A positioner's oil tank stands on two steel rails, and each side needs a foot welded under the tank to bolt it down.

Along the rail, with the tank's centre as zero:
- the tank's bottom reaches from -172 to +172;
- its lid, about 300 higher, reaches from -200 to +200;
- the rail is 80 wide, runs from -250 to +235, and has M8 threads at -222 and +222.

The screws are tightened from above with the lid on. Tank, pump set and oil weigh about 150 kg, and the pump shakes them a little. Oil may drip on the foot. Sixty a year.

A flat bar does this. It rests on the rail along nearly its whole length, so the tank's weight only presses on it and 8 mm of S235 is ample. That is also thick enough for a sound weld to the tank's thin bottom.

The length follows from the screws. They lie 22 outside the lid's edge, so a long key reaches them straight from above. The bar is 480 long, which leaves 18 from each hole's centre to the end; it stands 5 past the rail at one end, which does no harm.

It is 60 wide and stays inside the rail's 80. The holes are 9, plain clearance for M8.

The bar is laser-cut with its holes and painted with the tank. It is symmetrical and fits either side.

CAD program (CadQuery, mm):

```python
"""Tank skid.

X runs along the rail from the bar's end, so the tank's centre is at X = 240. Z = 0 lies on the rail.
"""

import cadquery as cq

CLEAR = {4: 4.5, 5: 5.5, 6: 6.6, 8: 9, 10: 11, 12: 13.5, 16: 17.5}
SKID_W, SKID_L, SKID_T, SKID_SCREWS = 60, 480, 8, (-222, 222)
length = SKID_L
width = SKID_W
thick = SKID_T
holes = [(SKID_L / 2 + y, 0) for y in SKID_SCREWS]
diameter = CLEAR[8]

result = (
    cq.Workplane("XY")
    .box(length, width, thick, centered=(False, True, False))
    .faces(">Z")
    .workplane(origin=(0, 0, thick))
    .pushPoints(holes)
    .hole(diameter)
)
```
